- Shuts a round inspection opening in a robot's hollow lower arm, through which a fitter sees the spring balancer inside.
- Opening: 90 mm across, in the middle of a milled pad 140 mm square.
- Each pad has four M6 threads at the corners of a 110 mm square.
- There is one such pad on the arm's inner face and one on its outer face. Over the outer one run two 32 mm conduits, their centres 42 mm above the pad.
- Moves with the arm, 700 mm from its joint, at up to 130°/s. No other load.
- Must not shed particles or work loose in clean-room use.
- Volume: 600 pieces a year.

The conduits leave 42 − 16 = 26 mm above the pad. A flat sheet 2.5 mm thick under 6 mm screw heads takes 8.5 mm of that, so nothing rubs.

The cover is 134 mm square. That leaves 3 mm of pad showing all round and laps the opening by 22 mm at its narrowest. With its holes on a square it fits in any of four positions and on either pad, so a fitter can't put it on wrong.

It is laser-cut from DC01 and painted. At about 0.35 kg it puts next to no load on four M6 screws, even when the arm stops hard. The holes are 6.6 mm, and the corners have an 8 mm radius so that they don't catch gloves or wipes.

The part in CadQuery (millimetres):

```python
"""Arm cover."""

import cadquery as cq

CLEARANCE = {3: 3.4, 4: 4.5, 5: 5.5, 6: 6.6, 8: 9, 10: 11, 12: 13.5, 16: 17.5, 20: 22}


def corners(length, width):
    return [(a * length / 2, b * width / 2) for a, b in ((1, 1), (-1, 1), (-1, -1), (1, -1))]


ARM_COVER = (134, 134, 2.5)
ARM_COVER_SPOTS = corners(110, 110)

thickness = ARM_COVER[2]
r = 8

result = (
    cq.Workplane("XY")
    .rect(*ARM_COVER[:2])
    .extrude(thickness)
    .edges("|Z")
    .fillet(r)
    .faces(">Z")
    .workplane(origin=(0, 0, thickness))
    .pushPoints(ARM_COVER_SPOTS)
    .hole(CLEARANCE[6])
)
```
